Between a motor and a robot's forearm lies a two-stage gear. This shaft joins the stages: a large wheel drives it, and it drives the forearm's gear. Distances run from its rear end.

- Rear bearing: 15 × 32 × 9 mm, from 0 to 9.
- Driven wheel: 18 mm bore, hub from 49 to 73.
- Forearm gear: module 1.5, 116 teeth, 20°, face from 79 to 109, its axis 99.75 mm away.
- Front needle bearing for a 20 mm shaft, from 117.4 to 133.4, where a thrust washer ends the room.
- Torque: 26 Nm in steady work, 66 Nm at peak, both ways.
- It runs in oil. The wheel is fitted from the rear.
- 1,500 a year.

The centre distance leaves 2 × 99.75 / 1.5 − 116 = 17 teeth. Their root is only 21.75 mm across, so a separate pinion on an 18 mm seat would keep under 2 mm of wall. Shaft and pinion are one piece.

At 66 Nm the teeth push with 66 / 0.01275 = 5.2 kN, which bends them with about 380 MPa. That calls for case-hardened 16MnCr5. The blank is turned, the teeth are hobbed and the seats ground.

The teeth are 34 mm wide, 2 mm more than the gear at each side. The shaft beside them is 21.5 mm, just under the root, so the hob runs out freely.

From the rear the diameters only rise: 15, 17.9, 18.03 and 21.5 mm. The wheel slides over the first two, then is pressed on to the shoulder, with a 6 mm key behind the fit. The shaft ends at 133, which leaves 0.4 mm of end float. Warmth adds to it, as the aluminium housing grows more than the steel shaft.

The part in build123d (millimetres):

```python
"""Idler shaft, along z. Its rear end, from which the brief counts, lies at z = 27."""

import math
from collections import namedtuple
from build123d import *

WAYS = {"+X": (1, 0, 0), "-X": (-1, 0, 0), "+Y": (0, 1, 0), "-Y": (0, -1, 0), "+Z": (0, 0, 1), "-Z": (0, 0, -1)}
LEAD_IN = 0.5
TIGHT = 0.012
PRESSED = {14: 14.035, 18: 18.03, 22: 22.05, 24: 24.065, 28: 28.055, 78: 78.05}
CUT = Mode.SUBTRACT
Round = namedtuple("Round", "start outside inside ramps", defaults=[(), ()])
Teeth = namedtuple("Teeth", "module count start end play angle", defaults=[20])  # play: the mesh's backlash, half off each gear
Key = namedtuple("Key", "shaft width height sunk start length")  # DIN 6885 A


def corners(du, dv, centre=(0, 0)):
    return [(centre[0] + a * du / 2, centre[1] + b * dv / 2) for a, b in ((1, 1), (-1, 1), (-1, -1), (1, -1))]


def tip(teeth):
    return teeth.module * (teeth.count + 2)


OUTPUT_PLAY = 0.1
IDLER_TEETH = Teeth(1.5, 17, 104, 138, OUTPUT_PLAY)
IDLER_KEY = Key(18, 6, 6, 3.5, 77, 22)
IDLER_SHAFT = Round(27, [(15 + TIGHT, 36), (17.9, 75), (PRESSED[18], 100), (21.5, 104), (tip(IDLER_TEETH), 138), (21.5, 143), (20, 160)])


def outline(points):
    """A face through (u, v) or (u, v, corner radius)."""
    spots, ends = [Vector(*p[:2]) for p in points], []
    for k, p in enumerate(spots):
        a, b = (spots[k - 1] - p).normalized(), (spots[(k + 1) % len(spots)] - p).normalized()
        r, half = points[k][2] if len(points[k]) > 2 else 0, math.radians(a.get_angle(b)) / 2
        ends.append((p + a * (r / math.tan(half)), p + (a + b).normalized() * (r / math.sin(half) - r), p + b * (r / math.tan(half))) if r else (p,))
    edges = []
    for here, after in zip(ends, ends[1:] + ends[:1]):
        edges += [Edge.make_three_point_arc(*here)] if len(here) > 1 else []
        edges.append(Edge.make_line(here[-1], after[0]))
    return Face(Wire(edges))


def oblong(du, dv, centre=(0, 0), r=0):
    return [(*p, r) for p in corners(du, dv, centre)]


def across(axis, level):
    return {"X": Plane.YZ.offset(level), "Y": Plane.XZ.offset(-level), "Z": Plane.XY.offset(level)}[axis]


def slab(axis, start, end, sketch, mode=Mode.ADD, place=Location()):
    """Extrudes a sketch, or a list of them, along an axis."""
    sketches = sketch if isinstance(sketch, list) and isinstance(sketch[0], (list, Face)) else [sketch]
    faces = [place * (across(axis, start) * (outline(s) if isinstance(s, list) else s)) for s in sketches]
    extrude(faces, end - start, dir=(place * Pos(WAYS["+" + axis])).position - place.position, clean=False, mode=mode)


def spun(profile, place=Location(), mode=Mode.ADD):
    """Revolves (radius, z) points about the z of that place."""
    revolve(place * (Plane.XZ * outline(profile)), Axis.Z.located(place), clean=False, mode=mode)


def contour(start, steps, sign, ramps=()):
    """(radius, z) along stepped diameters, with a lead-in at each end and open shoulder. sign: 1 outside, -1 inside."""
    points, z = [], start
    ends = [start] + [end for _, end in steps]
    for k, (d, end) in enumerate(steps):
        for level, other, way in ((z, k - 1, 1), (end, k + 1, -1)):
            free = not 0 <= other < len(steps) or sign * (d - steps[other][0]) > 2.5 * LEAD_IN and ends[other + 1] - ends[other] > 2.2
            deep, long = next((ramp[2:] for ramp in ramps if ramp[:2] == (d, level)), (LEAD_IN, LEAD_IN))
            lead = [(d / 2 - sign * deep, level), (d / 2, level + way * long)][::way]
            points += lead if d and free and end - z > 1.5 else [(d / 2, level)]
        z = end
    return points


def round_profile(piece):
    end = piece.outside[-1][1]
    return contour(piece.start, piece.outside, 1, piece.ramps), contour(piece.start, piece.inside or [(0, end)], -1, piece.ramps)


def turned(piece):
    outside, inside = round_profile(piece)
    spun(outside + inside[::-1])


def flank(teeth, radius):
    """Half the angle of an involute tooth at that radius."""
    involute = lambda a: math.tan(a) - a
    pitch, pressure = teeth.module * teeth.count / 2, math.radians(teeth.angle)
    return (math.pi * teeth.module - teeth.play) / (4 * pitch) + involute(pressure) - involute(math.acos(min(1, pitch * math.cos(pressure) / radius)))


def gear_outline(teeth, under, over):
    """All teeth, from so many modules under the pitch circle to so many over it."""
    module, count, pitch = teeth.module, teeth.count, teeth.module * teeth.count / 2
    root, top, base = pitch - under * module, pitch + over * module, pitch * math.cos(math.radians(teeth.angle))
    low = max(root, base)
    radii = [low + (top - low) * f for f in ((0, 0.1, 0.3, 0.6, 1) if count < 100 else (0, 0.5, 1))]  # from 100 teeth, an arc lies within 0.002 of the involute
    curve, edges = Edge.make_spline if count < 100 else lambda points: Edge.make_three_point_arc(*points), []
    for k in range(count):
        at = lambda r, side, tooth=k: Vector(r, 0).rotate(Axis.Z, 360 * tooth / count + side * math.degrees(flank(teeth, r)))
        edges += [curve([at(r, -1) for r in radii]), Edge.make_line(at(top, -1), at(top, 1)), curve([at(r, 1) for r in radii[::-1]])]
        floor = [at(low, 1), *[at(root, 1), at(root, -1, k + 1)] * (root < low), at(low, -1, k + 1)]
        edges += [Edge.make_line(a, b) for a, b in zip(floor, floor[1:])]
    return Wire(edges)


def hobbed(teeth):
    slab("Z", teeth.start, teeth.end, Face(Wire.make_circle(tip(teeth) / 2 + 2), [gear_outline(teeth, 1.25, 1.05)]), CUT)


def key_outline(key):
    return oblong(key.width, key.length, (0, key.start + key.length / 2), key.width / 2 - 0.01)


def keyseat(key, angle=0):
    slab("X", key.shaft / 2 - key.sunk, key.shaft / 2 + 1, key_outline(key), CUT, Rot(0, 0, angle))


with BuildPart() as shaft:
    turned(IDLER_SHAFT)
    keyseat(IDLER_KEY)
    hobbed(IDLER_TEETH)

result = shaft.part
```
